This plate closes the front of a switchboard over its main breaker, in a stack of such plates; 1,000 a year. Its place in the stack is 222.25 mm high. M6 screws hold it to two upright rails, 244 mm either side of the middle and 95.25 mm above and below the plate's centre. These screws also earth the plate. The rails' inner edges are at 224 mm, and side covers hide everything beyond 222 mm. The breaker's raised surround, 75 wide and 72 high, comes through 151 mm left of the middle. A matching opening on the right is shut by a 96 x 95 mm cover, centred at 146 mm, with M5 screws 38 mm across and 35 mm up or down from its centre, at upper left and lower right. A screwdriver must pass 256 mm left of the middle, at mid-height and 63.5 mm above and below. The breaker's case lies 1.5 mm behind the plate.

One thousand a year doesn't pay for a die, so the plate is laser-cut from 1.5 mm steel, folded and powder-coated. The paint is masked under the heads of the M6 screws, so that they earth the plate. It is 221.45 mm high, which leaves 0.8 mm to its neighbours for paint and tolerance.

Top and bottom edges are folded back 11 mm for stiffness. The folds are only 446 mm long, so they end 1 mm inside the rails, while the flat ends run on to 508 mm and take the screws under the side covers.

Both windows are 88 x 76 mm, 146 mm from the middle, and the left one clears the surround by 1.5 mm at its tightest side. In the right window two corners stay as ears, because the cover's screws would otherwise fall inside the opening. Each ear holds a clinch nut. Three shallow notches in the left edge let the screwdriver pass. Four 2.8 mm holes lie on the centreline.

CAD program (CadQuery, mm):

```python
"""Main plate."""

import cadquery as cq

STEP = 31.75  # the 1.25 in grid of rails, bars and plates
COVER_T, COVER_R = 1.5, 1.2
CLEAR = 7
CLEAR_8 = 9
CLINCH_5 = 6.4
PLATE_STEPS = 7
PLATE_W, PLATE_FOLD_W, PLATE_FOLD, PLATE_GAP, PLATE_SCREW_X = 508, 446, 11, 0.8, 244
WINDOW_R = 0.8
TAG_HOLE = 2.8
MAIN_TAG_HOLE_X = (31.5, 94)
MAIN_WINDOW_X = 146
MAIN_WINDOW = (88, 76)
MAIN_COVER_SCREW = (38, 35)
COVER_EAR = 7.5
MAIN_X = -151
MAIN_POLE = 63.5
POLES = (MAIN_POLE, 0, -MAIN_POLE)
MAGNET_X = -105

SIDES = (-1, 1)


def mirrored(xs, ys):
    return [(s * x, y) for s in SIDES for x in xs for y in ys]


def diagonal(spot):
    return [(-spot[0], spot[1]), (spot[0], -spot[1])]


# A dead-front plate, folded back along top and bottom; its screwed ends lie under the gutter covers.
high = PLATE_STEPS * STEP - PLATE_GAP
reach = (PLATE_STEPS - 1) * STEP / 2  # heights of the plate's screws above its middle
cover_screws = [(MAIN_WINDOW_X + x, y) for x, y in diagonal(MAIN_COVER_SCREW)]
notches = [(MAIN_X + MAGNET_X, y) for y in POLES]  # in its edge, for the driver of the pickup screws

inside = (
    cq.Workplane("XY")
    .workplane(offset=-COVER_T)
    .rect(PLATE_FOLD_W, high - 2 * COVER_T)
    .extrude(COVER_T - PLATE_FOLD)
    .edges("|X and >Z")
    .fillet(COVER_R)
)
ends = cq.Workplane("XY").rect(PLATE_W, high - 2 * COVER_R - 3 * COVER_T).extrude(-COVER_T)

# two corners stay, for the nuts of the right window's cover
ears = cq.Workplane("XY").pushPoints(cover_screws).rect(2 * COVER_EAR, 2 * COVER_EAR).extrude(-COVER_T)
openings = (
    cq.Workplane("XY")
    .pushPoints(mirrored([MAIN_WINDOW_X], [0]))
    .rect(*MAIN_WINDOW)
    .extrude(-COVER_T)
    .cut(ears)
    .edges("|Z")
    .fillet(WINDOW_R)
)

result = (
    cq.Workplane("XY")
    .rect(PLATE_FOLD_W, high)
    .extrude(-PLATE_FOLD)
    .edges("|X and >Z")
    .fillet(COVER_R + COVER_T)
    .cut(inside)
    .union(ends)
    .cut(openings)
    .pushPoints(mirrored([PLATE_SCREW_X], [-reach, reach]))
    .hole(CLEAR)
    .pushPoints(cover_screws)
    .hole(CLINCH_5)
    .pushPoints(mirrored(MAIN_TAG_HOLE_X, [0]))
    .hole(TAG_HOLE)
    .pushPoints(notches)
    .hole(CLEAR_8)
)
```
